- One of four feet of a graphite wafer boat. It also fills the space between two electrode tabs and carries current between them.
- Datum: midway between the tabs, at their lower edge; x outward, z up, in mm.
- Tabs at x = ±12.125, 30 high, with 40 of length to bear on. Two 8 mm rods cross at z = 9, 20 apart.
- Furnace support: the leg's inner face must lie at x = 7.55 to 8.05, and the sole at z = -46.
- The next tab and block outward also have their lower edges at z = 0. The foot must not lift them.
- The full boat weighs 125 N. At worst two feet carry it, 63 N each, and it may be dragged sideways.
- 480 °C, plasma, acid cleaning; no metal.
- 2,000 a year.

Making the foot and the contact block in one piece avoids a joint in a brittle part. It is milled from graphite: the profile from one end, then the rod holes together with the outer contact face.

The upper part fills the 24.25 mm between the tabs, 40 mm long and 30 high, with 8.2 mm holes. The leg's inner face is at x = 7.9, inside the support's range. The leg is 14 mm thick, so it reaches out under the next tab and block; its top there is 0.5 mm below their edges and cannot lift them.

An 18 mm radius joins the leg to the block on the inside, large enough for a stout cutter. The thinnest wall is the 4.9 mm under the rod holes. The neck that joins the leg to the block is narrowest, 10.3 mm, between this curve and the corner where the leg's top meets the outer contact face. Even with 63 N of side drag at the sole, 42 mm lower, and 63 N of weight 5 mm to the side, the bending stress there is 63 x 47 / (40 x 10.3² / 6) = 4.2 MPa.

The sole is a flat 5 mm wide, and from there the underside slopes up 7 mm to the outer face.

The part in build123d (millimetres):

```python
"""Foot block."""

from build123d import *

PLATE_T = 2.25
GAP = 11
PITCH = PLATE_T + GAP
ROW_HOLE = 8.2
BLOCK_W = 2 * PITCH - PLATE_T
BLOCK_L = 40
BLOCK_H = 30
ROW_SPACING, ROW_EDGE = 20, 9
FOOT_PLACE = 5
FOOT_SPAN, LEG_W, LEG_R = 148.3, 14, 18
LEG_H, SOLE_W, TOE_H, LEG_DROP = 46, 5, 7, 0.5
LEG_IN = FOOT_SPAN / 2 - FOOT_PLACE * PITCH


def rod_holes():
    with Locations(Plane.YZ * Pos(0, ROW_EDGE)), GridLocations(ROW_SPACING, 0, 2, 1):
        Hole(ROW_HOLE / 2)


side, leg_out = BLOCK_W / 2, LEG_IN + LEG_W
with BuildPart() as part:
    with BuildSketch(Plane.XZ) as profile:
        Polygon((-side, 0), (LEG_IN, 0), (LEG_IN, -LEG_H), (LEG_IN + SOLE_W, -LEG_H), (leg_out, TOE_H - LEG_H),
                (leg_out, -LEG_DROP), (side, -LEG_DROP), (side, BLOCK_H), (-side, BLOCK_H), align=None)
        fillet(profile.vertices().sort_by_distance((LEG_IN, 0))[0], LEG_R)
    extrude(amount=BLOCK_L / 2, both=True)
    rod_holes()

result = part.part
```
